- Outer race for the row of balls next to the crank in a unicycle pedal. It also joins the pedal's side plate to its central tube.
- Datum: the side plate's face toward the pedal's middle. "Out" is toward the crank.
- Side plate: 2 mm thick, lying out from the datum, with a 22.92 mm hole. It must sit tight and square.
- Balls: eleven of 4 mm, on a 16.04 mm circle, centred 2 mm out.
- Spindle: 12 mm thick where it passes through; its 18.5 mm shoulder starts 4 mm out.
- Central tube: 14.86 mm outside diameter, ending 8 mm in. It must be held tight and in line.
- Tread blocks either side leave 29 mm between them.
- Load: up to 1,000 N across the spindle if the foot lands at this end, plus clamping between plate and tube.
- Grit and rain; 40,000 a year.

Rolling balls need a hard surface, while the press fits need a tough body. Case-hardened 16MnCr5 gives both. The cup is cold-formed, machined and hardened, and its socket and race are then ground.

The race is a 2.02 mm radius in the corner of a 20.08 mm bore, just larger than the 4 mm balls, so it carries load both across and along the spindle. A 13 mm hole leaves 0.5 mm round the spindle.

Outside, a 23 mm spigot presses into the plate's 22.92 mm hole, and a 25.5 mm shoulder stops the plate square at the datum. That diameter passes between the tread blocks with 1.75 mm to spare each side.

At the other end, a 14.8 mm socket, 4 mm deep, grips the tube with 0.06 mm of interference. The body tapers toward it and ends in a 1.6 mm wall.

The part in CadQuery (millimetres):

```python
"""Inner cup."""

import cadquery as cq

BALL_CIRCLE_R = 8.02
RACE_R = 2.02
SOCKET_D, SOCKET_WALL = 14.8, 1.6  # each cup is pressed onto a turned end of the barrel
SOCKET = 4
CUP_D = 25.5
CUP_SPIGOT_D = 23
CUP_DEPTH = 6
CUP_HOLE = 13
INNER_CUP_L = 12
CUP_BORE_R = BALL_CIRCLE_R + RACE_R


def cup_outside(length, stock=0):
    """(radius, z) from the barrel's socket round to the end of the spigot. The plate's seat and the race's floor lie at z = 0."""
    socket, spigot = SOCKET_D / 2 - stock, CUP_SPIGOT_D / 2
    return [(CUP_HOLE / 2, SOCKET - length), (socket, SOCKET - length), (socket, -length), (SOCKET_D / 2 + SOCKET_WALL, -length),
            (CUP_D / 2, -length / 2), (CUP_D / 2, 0), (spigot, 0), (spigot, CUP_DEPTH - 0.5), (spigot - 0.3, CUP_DEPTH)]


length = INNER_CUP_L

result = (
    cq.Workplane("XZ")
    .polyline(cup_outside(length) + [(CUP_BORE_R, CUP_DEPTH), (CUP_BORE_R, RACE_R)])
    .tangentArcPoint((BALL_CIRCLE_R, 0), relative=False)
    .lineTo(CUP_HOLE / 2, 0)
    .close()
    .revolve(360, (0, 0, 0), (0, 1, 0))
)
```
